- The visible face and the pull of a keyboard drawer low in the front of a white steel cabinet.
- Datum: bench level, in the cabinet's front plane, at the drawer's middle.
- Drawer tray: its front upstand is 195 mm wide and runs from 60 to 83 mm up, 8.5 mm ahead of the front plane. Its sides reach 85 mm up.
- Opening in the front panel: 240 mm wide, upper edge 92 mm up. The panel's lower edge is 50 mm up.
- The housing and slides behind are 224 mm wide and should be hidden.
- A plinth face stands 12 mm behind the front plane.
- Motion: 200 mm forward; pulled by hand with up to 20 N.
- Wiped often; fingers touch all edges.
- 100 a year.

The face must hide 224 mm of housing and still pass a 240 mm opening. At 234 mm wide it leaves 3 mm on each side. It runs from 42 to 87 mm above the bench, 5 mm below the opening's upper edge.

There is no handle. The lower edge hangs 8 mm below the panel and the face stands 10 mm ahead of it, so fingers pull from underneath. The upper edge and both sides are folded back 12 mm. That turns the sheet's cut edge to the rear and stiffens the face.

The lower edge is a hem, folded flat against the back and 16 mm high. A 12 mm flange would end 10 mm short of the plinth: a fingertip is some 15 mm thick and doesn't fit into those 10 mm, and one that is forced in pulls on the cut edge. The hem leaves 19 mm to the plinth and a round edge to pull on. Its cut edge lies 58 mm up, above the pads of the fingers and 2 mm below the drawer tray.

The folds alone would leave a 3 mm square notch with sharp ends at each corner, so the corners are welded shut and ground round before coating. Behind the hem the side flanges are cut back on a slant, from 12 mm deep at the hem's upper edge to 4 mm at the bottom, so that no square end stands free beside the fingers. The hem stops 2.5 mm short of them, a gap too narrow for a fingertip. All cut edges are rounded by 0.5 mm before coating; the model shows them sharp.

The drawer tray's upstand lies flat against the back and is spot-welded there, so no screw shows. The sheet is 1.5 mm DC01, laser-cut and folded, then powder-coated white after welding. The upper flange clears the tray's sides by 0.5 mm.

CAD program (CadQuery, mm):

```python
"""Drawer front. x = 0 lies 315 to the left of the drawer's middle; y = 0 is the cabinet's front plane and z = 0 the bench."""

import cadquery as cq

T = 1.5
SCREEN = (315, 268)  # the first number is the x of the drawer's middle; the second isn't used here
DRAWER_FRONT = (234, 45)
DRAWER_FACE = -10
DRAWER_Z = 42
FLANGE = 12  # depth of the upper and side flanges, from the face
HEM = (226, 16)  # length and height; it ends short of the side flanges
FOLD = 1.4  # outer radius of the hem's fold, drawn just under the sheet's thickness


def rounded_block(inset):
    """The face as a solid block, round at its bends and welded corners. Moved in by the sheet's thickness, it is the hollow behind the face, open below and to the rear."""
    return (
        cq.Workplane("XY", origin=(SCREEN[0], DRAWER_FACE + inset, DRAWER_Z - inset))
        .box(DRAWER_FRONT[0] - 2 * inset, FLANGE, DRAWER_FRONT[1], centered=(True, False, False))
        .edges("(<Y or |Y) and (not <Z)")
        .fillet(2 * T - inset)
    )


back, rear = DRAWER_FACE + T, DRAWER_FACE + FLANGE

face = (
    rounded_block(0)
    .faces("<Z")
    .edges("not >Y")
    .fillet(FOLD)  # the lower edge and its ground corners
    .cut(rounded_block(T))
)

# The side flanges are cut back on a slant behind the hem. Cut edges are rounded by 0.5, which isn't drawn.
slant = (
    cq.Workplane("YZ", origin=(SCREEN[0], 0, 0))
    .polyline([(back + T, DRAWER_Z - 2), (rear + 1, DRAWER_Z - 2), (rear + 1, DRAWER_Z + HEM[1] + 2)])
    .close()
    .extrude(DRAWER_FRONT[0], both=True)
)

# The hem lies flat against the back; fingers pull on its round lower edge.
hem = (
    cq.Workplane("XY", origin=(SCREEN[0], back, DRAWER_Z))
    .box(HEM[0], T, HEM[1], centered=(True, False, False))
    .edges(">Y and <Z")
    .fillet(FOLD)
)

result = face.cut(slant).union(hem)
```
